- Encloses the knee drive of a telescopic right thigh, and shows the thigh's length.
- Datum: the knee axis at the thigh's inner face. Sizes are rearward, up and outward.
- It slides over the upper thigh's cover, whose outside is at -66.5 in front, 36.5 behind and 64.5 out. That cover's lower edge is 100 to 220 up, depending on the length.
- A pointer on that cover travels from 30 to 150 up, 40 ahead of the axis, for lengths of 370 to 490. It is read in steps of 5.
- Fixings: three M3 posts, 59 out, at (-51, 4 down), (51, 4 down) and (23, 46 up). Two M3 threads in the housing's front face at -64, 18 and 44 up, 34 out.
- Clamp levers stand on the rear face at 195 and 238 up, 14 out. An index knob, diameter 16, travels there from 90 to 210 up, 31 out.
- The shank's hood swings past at a radius of 72.
- Motor and circuit board give off heat inside.
- 100 a year; wiped daily.

Two covers that telescope must never rub, so this one keeps 0.8 mm from the inner cover on all three sides. Its wall is 2 mm, which puts the outside at 67.3 and keeps the thigh slim. It reaches 235 up, so at the longest setting it still overlaps the other cover by 15 mm.

Sintered PA12 gives the round head, bosses and slots without a mould. The head's radius of 67 stays inside the hood's path.

A 4 mm slot runs over the pointer's travel, with 25 ticks beside it. They are cut 0.5 deep, so they can't wear off like print. Without figures a length could only be counted up from 370 at the lowest tick, by as many as 24 steps. So 400 and 450 stand across the slot from their ticks, at 60 and 110 up, and no length is more than eight steps from a figure. They are 5 high and 0.5 deep, in strokes 1 wide, and are cut after the mirroring, or they would read backwards.

The front wall stands 3.3 mm off the housing. A solid pad fills that gap under the two front screws, which would otherwise pull the wall in. Fourteen 3 mm holes let warm air out, and a cut-out in the rear wall clears the clamp levers and the knob. All the holes are free only from a length of 465: at 370 the other cover lies behind eleven of them. The air then leaves by the 3.3 mm gap in front of the housing, which is open toward the thigh. From 50 to 100 up that gap measures 165 mm², against 99 for all fourteen holes.

The model, in CadQuery:

```python
"""Knee cover right.

It is drawn as the left one, with x rearward, y up and z outward from the datum, and mirrored at the end: x then points forward.
"""

import math
import cadquery as cq

THIGH_LIMITS = (370, 490)
LENGTH_STEP = 5
CLEAR = {3: 3.4}
SUNK_HEAD = 2.24  # ISO 10642, in diameters
DECK = 29
FRONT = -64
REAR = 34
RAIL_TOP = 42
HEAD_POSTS = [(-51, -4), (51, -4), (23, 46)]
HEAD_POST_H = 30
COVER_WALL = 2.5
COVER_EDGE = 5
KNEE_WALL, KNEE_TOP, KNEE_R, KNEE_COVER_END, COVER_GAP = 2, 67.3, 67, 235, 0.8
KNEE_SCREWS = (18, 44)
FRONT_SCREW_Z = 34
SCALE_X, POINTER = -40, 340
FIGURES = (400, 450)  # lengths that are written on the scale
FIGURE_GAPS = {"0": [(1, 2, 1, 4)], "4": [(0, 2, 0, 2), (1, 2, 3, 5)], "5": [(0, 2, 1, 2), (1, 3, 3, 4)]}  # what each leaves of a block 3 wide and 5 high
FRONT_VENTS = [(88, 52), (106, 52), (124, 52), (178, 28), (178, 52), (192, 28), (192, 52)]  # of the knee cover


def polar(radius, degrees, centre=(0, 0)):
    return centre[0] + radius * math.cos(math.radians(degrees)), centre[1] + radius * math.sin(math.radians(degrees))


def paddle(radius, front, rear, length, blend, top, edge):
    """A round head that is tangent to the front face, and the limb that leaves it; its top edge is rounded."""
    centre = front + radius
    reach = math.sqrt((radius + blend) ** 2 - (rear + blend - centre) ** 2)
    angle = math.degrees(math.atan2(reach, rear + blend - centre))
    return (
        cq.Workplane()
        .moveTo(rear, reach)
        .lineTo(rear, length)
        .lineTo(front, length)
        .lineTo(front, 0)
        .threePointArc((centre, -radius), polar(radius, angle, (centre, 0)))
        .threePointArc(polar(blend, 180 + angle / 2, (rear + blend, reach)), (rear, reach))
        .close()
        .extrude(top)
        .faces(">Z")
        .edges("not >Y")
        .fillet(edge)
    )


def block(x0, x1, y0, y1):
    """A block as deep as the engraving, up to the top face."""
    return cq.Workplane(origin=(x0, y0, KNEE_TOP - 0.5)).box(x1 - x0, y1 - y0, 0.5, centered=False)


KNEE_SKIN = COVER_WALL + COVER_GAP + KNEE_WALL

front, rear = FRONT - KNEE_SKIN, REAR + KNEE_SKIN
first, last = (length - POINTER for length in THIGH_LIMITS)
stations = range(first, last + 1, LENGTH_STEP)
top_face = cq.Workplane(origin=(0, 0, KNEE_TOP))
front_face = cq.Workplane("ZY", origin=(front, 0, 0))  # sketch in (z, y)

cover = paddle(KNEE_R, front, rear, KNEE_COVER_END, 8, KNEE_TOP, COVER_EDGE + 1).cut(
    paddle(KNEE_R - KNEE_WALL, front + KNEE_WALL, rear - KNEE_WALL, KNEE_COVER_END + 10, 8 + KNEE_WALL, KNEE_TOP - KNEE_WALL, COVER_EDGE - 1)
)

# cam levers and index plunger
lever_opening = (
    cq.Workplane(origin=(REAR, 76, -10))
    .box(rear + 1 - REAR, KNEE_COVER_END + 10 - 76, RAIL_TOP - 1 + 10, centered=False)
    .edges("|X")
    .fillet(5)
)
head_posts = (
    cq.Workplane(origin=(0, 0, DECK + HEAD_POST_H))
    .pushPoints(HEAD_POSTS)
    .circle(11 / 2)
    .extrude(KNEE_TOP - 1 - DECK - HEAD_POST_H)
)
screw_pad = (
    cq.Workplane("YZ", origin=(front + 1, 0, 0))
    .moveTo(sum(KNEE_SCREWS) / 2, FRONT_SCREW_Z)
    .slot2D(KNEE_SCREWS[1] - KNEE_SCREWS[0] + 12, 12)
    .extrude(FRONT - front - 1)
)
cover = cover.cut(lever_opening).union(head_posts).union(screw_pad)

# countersunk screws
cover = (
    cover.copyWorkplane(top_face)
    .pushPoints(HEAD_POSTS)
    .cskHole(CLEAR[3], SUNK_HEAD * 3, 90, depth=KNEE_TOP - DECK)
    .copyWorkplane(front_face)
    .pushPoints([(FRONT_SCREW_Z, s) for s in KNEE_SCREWS])
    .cskHole(CLEAR[3], SUNK_HEAD * 3, 90, depth=FRONT - front)
)

# vents
cover = (
    cover.copyWorkplane(top_face)
    .pushPoints([(14, s) for s in range(66, 180, 18)])
    .circle(3 / 2)
    .cutBlind(-KNEE_WALL)
    .copyWorkplane(front_face)
    .pushPoints([(z, y) for y, z in FRONT_VENTS])
    .circle(3 / 2)
    .cutBlind(-KNEE_WALL)
)

# length scale
cover = (
    cover.copyWorkplane(top_face)
    .moveTo(SCALE_X, (first + last) / 2)
    .slot2D(last - first + 4, 4, 90)
    .cutBlind(-KNEE_WALL)
    .copyWorkplane(top_face)
    .pushPoints([(SCALE_X - 4 - 7 / 2, s) for s in stations if s % 10])
    .rect(7, 1.2)
    .pushPoints([(SCALE_X - 4 - 12 / 2, s) for s in stations if s % 10 == 0])
    .rect(12, 1.2)
    .cutBlind(-0.5)
)

result = cover.mirror("YZ")

for length in FIGURES:  # cut after the mirroring, or they would read backwards
    for place, digit in enumerate(reversed(str(length))):
        x, y = -SCALE_X - 4 - 3 - 4 * place, length - POINTER - 2.5
        figure = block(x, x + 3, y, y + 5)
        for x0, x1, y0, y1 in FIGURE_GAPS[digit]:
            figure = figure.cut(block(x + x0, x + x1, y + y0, y + y1))
        result = result.cut(figure)
```
